Two of these, front and back, tie a humanoid's thigh together. All mating faces of one side lie in one plane. Heights count up from the knee axis, widths from the thigh's middle.

- Knee servo: case 104 mm wide, 27 mm above and below the axis; M4 threads at ±18 mm, 17 mm above and below.
- Turning servo: case 54 mm wide, its middle at 108 mm, top face at 159 mm; M4 threads at ±17 mm, heights 68 and 148 mm.
- Block between them: M4 threads at ±17 mm, heights 32 and 47 mm. Two 4 mm dowels stand out 3 mm at ±17 mm, height 39.5 mm. Their spacing may vary by 0.2 mm.
- At the ends: a bearing ring, 72 mm across, stands on the turning servo's top face; a kneecap starts 27 mm below the knee axis, and has a cheek 46.5 mm from the middle on one side.
- The pair carries 50 N m sideways.
- Any plate must fit any thigh, and align it.

Twenty a year, for dry indoor use.

Everything to be joined lies in one plane, so a flat plate does it: 3 mm 6061, laser-cut. It is 58 mm wide along the upper servo and widens to 92 mm over the knee servo, whose screws are in the lower part.

Two plates share 50 N m in their own plane. Across a row with two 4.5 mm holes, each keeps a section modulus of about 1,410 mm³, so the stress is 50,000 / 2,820 = 18 MPa. Stiffness is ample too.

The screw holes have clearance and can't align anything, so the dowels align the plate to the block. One goes into a reamed 4.02 mm hole, which places the plate. The other goes into a milled slot of the same width with 0.3 mm of float each way, which squares it. That absorbs the 0.2 mm between blocks, and any plate fits. But no dowel enters a servo: with 0.25 mm of play in screws 43 mm from its middle, the upper one can lean by 0.3°. The plates alone don't align the thigh, so both servos are set square to the block while their screws are loose. The knee servo is pushed up against the block's flat foot. The block is 54 mm wide like the upper servo, so the jig is a ground steel bar, 130 by 40 by 10 mm, clamped between the plates against one side of both. Where a 0.03 mm feeler finds no gap along the block's 25 mm of height, the lean stays under 0.07°. Then the screws are tightened to 2 N m, which clamps with about 2,500 N each. With a friction of 0.15, the knee servo's eight, 24.8 mm from its middle, hold 8 × 2,500 × 0.15 × 0.0248 = 74 N m, above the 50 N m; the upper servo's eight sit further out and hold more. Eight 7 mm holes open the plate over the upper servo.

CAD program (FreeCAD, mm):

```python
"""Thigh plate. z = 0 is the hip pitch axis, so the knee axis lies at z = -345; x = 0 is the thigh's middle."""

import FreeCAD as App
import Part
from FreeCAD import Vector

THIGH = 345
YAW_DROP = 183  # hip pitch axis to yaw horn
CLEAR = {2.5: 2.9, 3: 3.4, 4: 4.5, 5: 5.5}  # ISO 273 medium
GRIP = 0.02  # play of a dowel in its hole and slot
DOWEL = 4
DOWEL_FLOAT = 0.3  # each way, in the slot that takes the second dowel of a thigh plate
SEAM = 0.5
BIG = 27
BIG_HORN = 54
BIG_FACE = 51
ACROSS = 17
NEAR = 18
FAR = 40
YAW_MID = -YAW_DROP - BIG_HORN
THIGH_T, THIGH_W, KNEE_W = 3, 29, 46
BLOCK_ROWS = (-298, -313)
VENT_D, VENT_X, VENT_ROWS = 7, 11, (-212, -228, -244, -260)
Y = Vector(0, 1, 0)
BOTH = (1, -1)


def four(a, b, u=0, v=0):
    return [(u + i * a, v + j * b) for i in BOTH for j in BOTH]


THIGH_YAW = four(ACROSS, FAR, 0, YAW_MID)
THIGH_BLOCK = [(s * ACROSS, z) for s in BOTH for z in BLOCK_ROWS]
THIGH_PINS = [(s * ACROSS, sum(BLOCK_ROWS) / 2) for s in BOTH]
THIGH_KNEE = four(NEAR, ACROSS, 0, -THIGH)


def twin(*half):
    """A plate from the right half of its outline, top to bottom, as corners (x, z, radius)."""
    corners = [(-x, z) for x, z, r in half] + [(x, z) for x, z, r in half[::-1]]
    points = [Vector(x, BIG, z) for x, z in corners]
    plate = Part.Face(Part.makePolygon(points + points[:1])).extrude(Y * THIGH_T)
    for x, z, radius in half:
        middles = [Vector(s * x, BIG + THIGH_T / 2, z) for s in BOTH]
        edges = [e for e in plate.Edges if any(e.CenterOfMass.distanceToPoint(m) < 0.01 for m in middles)]
        plate = plate.makeFillet(radius, edges)
    return plate


def drill(plate, spots, diameter):
    """Drills through the plate at spots (x, z)."""
    return plate.cut([Part.makeCylinder(diameter / 2, THIGH_T, Vector(x, BIG, z), Y) for x, z in spots])


def slot(x, z, length, width):
    """A slot along X through the plate, its length taken between the centres of its ends."""
    a, r = length / 2, width / 2
    p1, p2 = Vector(x - a, BIG, z - r), Vector(x + a, BIG, z - r)
    p3, p4 = Vector(x + a, BIG, z + r), Vector(x - a, BIG, z + r)
    wire = Part.Wire([
        Part.LineSegment(p1, p2).toShape(),
        Part.Arc(p2, Vector(x + a + r, BIG, z), p3).toShape(),
        Part.LineSegment(p3, p4).toShape(),
        Part.Arc(p4, Vector(x - a - r, BIG, z), p1).toShape(),
    ])
    return Part.Face(wire).extrude(Y * THIGH_T)


top, knee = YAW_MID + BIG_FACE - 1, -THIGH + BIG + 3
part = twin((THIGH_W, top, 3), (THIGH_W, knee + 6, 6), (KNEE_W, knee - 4, 8), (KNEE_W, -THIGH - BIG + SEAM, 4))
part = drill(part, THIGH_YAW + THIGH_BLOCK + THIGH_KNEE, CLEAR[4])  # both servos are set square to the block before their screws are tightened
part = drill(part, THIGH_PINS[:1], DOWEL + GRIP)
part = part.cut(slot(*THIGH_PINS[1], 2 * DOWEL_FLOAT, DOWEL + GRIP))  # the hole places the plate, the slot squares it
part = drill(part, [(s * VENT_X, z) for s in BOTH for z in VENT_ROWS], VENT_D)

result = part
Part.show(result)
```
